Design the base of a breathing cable gland, 100,000 a year. It passes through a 40.5 mm hole in a 1 to 3 mm wall and takes an M40 x 1.5 locknut 12.5 mm long, at 6 Nm (about 640 N).

Datum: the face that presses the wall seal, a rubber ring 42 x 50.5, 4.5 thick, which needs 20 to 30% squeeze. Positive is outward.

The upper body, in PA6 V0, comes down over this part. Its tongue, Ø48.4 inside and Ø52 outside, ends at +3; its inner shoulder, Ø46 to 48.2, stops at +13.5. The joint must be watertight and carry 6 Nm.

A membrane ring, Ø45.2 by 29.5, lies at +18 with an O-ring pressing on its inner edge. It needs support, tight edges and at least 350 mm² open to the enclosure's air, past a 28 mm cable. Mould: two side slides at most.

Cable, air and thread share one stub, so I run twelve ducts around a bore of 28.5 mm at its narrowest, with ribs that keep the cable out of them. At the stub's end the ducts reach 35.4 mm, leaving 1.4 mm under the thread root: 4 MPa at 640 N.

A shoulder, Ø42.6 and 3.4 high, seats on the wall and fixes the seal's squeeze at 24%. The thread below it is 15.8 mm long, enough for a 3 mm wall and the whole nut.

I injection mould it in PA6 V0, the same plastic as the tongue, so they weld. A Ø49 band overlaps the tongue by 0.3 mm a side, with a 0.5 mm flash trap below.

The membrane's polyamide fleece is heat-sealed to an outer land and an inner ledge, which makes both edges tight; between them it rests on the ribs, with 410 mm² free. Windows 3.5 mm high lead from the ducts to the room beneath it. Two cores meeting on a 4 degree cone open them without slides; two jaws form the outside.

CAD program (build123d, mm):

```python
"""Lower body."""

from math import radians, tan
from build123d import *

DRAFT = 0.6
SLOPE = tan(radians(DRAFT))
EDGE_R, LEAD_IN, THREAD_LEAD, PLAY = 0.5, 0.8, 0.4, 0.2
CABLE_MIN = 16
BORE_D = 28.5
RIB = 1.2
COLLAR_D, COLLAR_H, SEAM = 56, 7, 2
VENT_D = 3.8
VENT_Z = 11.2
SILL_Z = VENT_Z - VENT_D / 2  # sills of the upper body's vents, above its skirt's lower edge at +9; the membrane's face is level with them, so that water runs off it
MEMBRANE_T = 0.3
STUB_D = 40
STOP_D, STOP_H = 42.6, 3.4  # this shoulder seats on the wall when the wall seal is squeezed by a quarter
STUB_L = 19.6
SPIGOT_D, SPIGOT_TOP = 48, 13.5  # its top ends the welding stroke
WELD_D, WELD_H, FLASH_TRAP = 49, 2, 0.5  # shear band: it melts into the tongue
LAND_D, LAND_Z = 45.6, COLLAR_H + SEAM + SILL_Z - MEMBRANE_T  # carries the membrane's outer edge
LEDGE_D, LEDGE_T = 34.2, 1.6  # carries its inner edge and the O-ring
ROOM_D, ROOM_FLOOR_D, FLOOR = 42, 38, 2.5  # air room under the membrane
DUCTS, DUCT_D = 12, 35.4
WINDOW_H, SHUT_OFF = 3.5, 4  # from the ducts into the air room; the cores shut on a cone of this angle
WINDOW_FOOT_D = DUCT_D - 2 * SLOPE * STUB_L
WINDOW_TOP_D = WINDOW_FOOT_D - 2 * WINDOW_H * tan(radians(SHUT_OFF))
TONGUE_D = 52


def half_section(*corners):
    """An outline in a plane through Z, from (diameter, height) corners."""
    with BuildSketch(Plane.XZ) as outline:
        Polygon(*[(d / 2, z) for d, z in corners], align=None)
    return outline.sketch


def drafted(d, start, end):
    """The two corners of a wall that narrows from diameter d at one height to the other."""
    return (d, start), (d - 2 * SLOPE * abs(end - start), end)


def sectors(inner_d, outer_d, z):
    """The gaps between the lower body's ribs."""
    with BuildSketch(Plane.XY.offset(z)) as gaps:
        Circle(outer_d / 2)
        Circle(inner_d / 2, mode=Mode.SUBTRACT)
        with PolarLocations(outer_d / 2, DUCTS, start_angle=180 / DUCTS):
            Rectangle(outer_d, RIB, mode=Mode.SUBTRACT)
    return gaps.sketch


def rims(builder, d):
    """The round edges of diameter d."""
    return builder.edges().filter_by(GeomType.CIRCLE).filter_by(lambda e: abs(2 * e.radius - d) < 0.01)


def air_ducts():
    """The ways beside the cable, between the ribs that centre it."""
    ring_bore, top = WINDOW_TOP_D - 2 * LEDGE_T, LAND_Z - LEDGE_T
    with BuildPart() as ducts:
        extrude(sectors(CABLE_MIN, STUB_D, -STUB_L), STUB_L + LAND_Z, taper=DRAFT)
        revolve(half_section(
            (0, -STUB_L), (DUCT_D, -STUB_L), (WINDOW_FOOT_D, 0), (WINDOW_TOP_D, WINDOW_H),
            *drafted(ring_bore, WINDOW_H, top), (0, top)), Axis.Z, mode=Mode.INTERSECT)
    return ducts.part


def air_pockets():
    """The room under the membrane, between the ribs that support it."""
    with BuildPart() as pockets:
        extrude(sectors(BORE_D, LAND_D, -LAND_Z), LAND_Z, taper=DRAFT)
        mirror(about=Plane.XY, mode=Mode.REPLACE)
        revolve(half_section(
            (LEDGE_D, LAND_Z), (WINDOW_TOP_D, WINDOW_H), (WINDOW_FOOT_D, 0), (ROOM_FLOOR_D, 0),
            *drafted(ROOM_D, LAND_Z, FLOOR)[::-1]), Axis.Z, mode=Mode.INTERSECT)
    return pockets.part


weld_top = FLOOR + FLASH_TRAP + WELD_H
with BuildPart() as body:
    revolve(half_section(
        (STUB_D - 2 * LEAD_IN, -STUB_L), (STUB_D, THREAD_LEAD - STUB_L), (STUB_D, -STOP_H),  # stub
        (STOP_D, -STOP_H), (STOP_D, 0), (COLLAR_D, 0), (COLLAR_D, COLLAR_H),  # stop shoulder, collar
        *drafted(TONGUE_D + 2 * PLAY, COLLAR_H, FLOOR), (WELD_D + PLAY / 2, FLOOR), (WELD_D, weld_top),  # groove, weld band
        *drafted(SPIGOT_D, weld_top + EDGE_R, SPIGOT_TOP), *drafted(LAND_D, SPIGOT_TOP, LAND_Z),  # spigot, land
        *drafted(BORE_D + 2 * SLOPE * (STUB_L + LAND_Z), -STUB_L, LAND_Z)[::-1]), Axis.Z)
    fillet([*rims(body, COLLAR_D), rims(body, STOP_D).sort_by(Axis.Z)[-1], *rims(body, BORE_D)], EDGE_R)
    add(air_ducts(), mode=Mode.SUBTRACT)
    add(air_pockets(), mode=Mode.SUBTRACT)

result = body.part
```
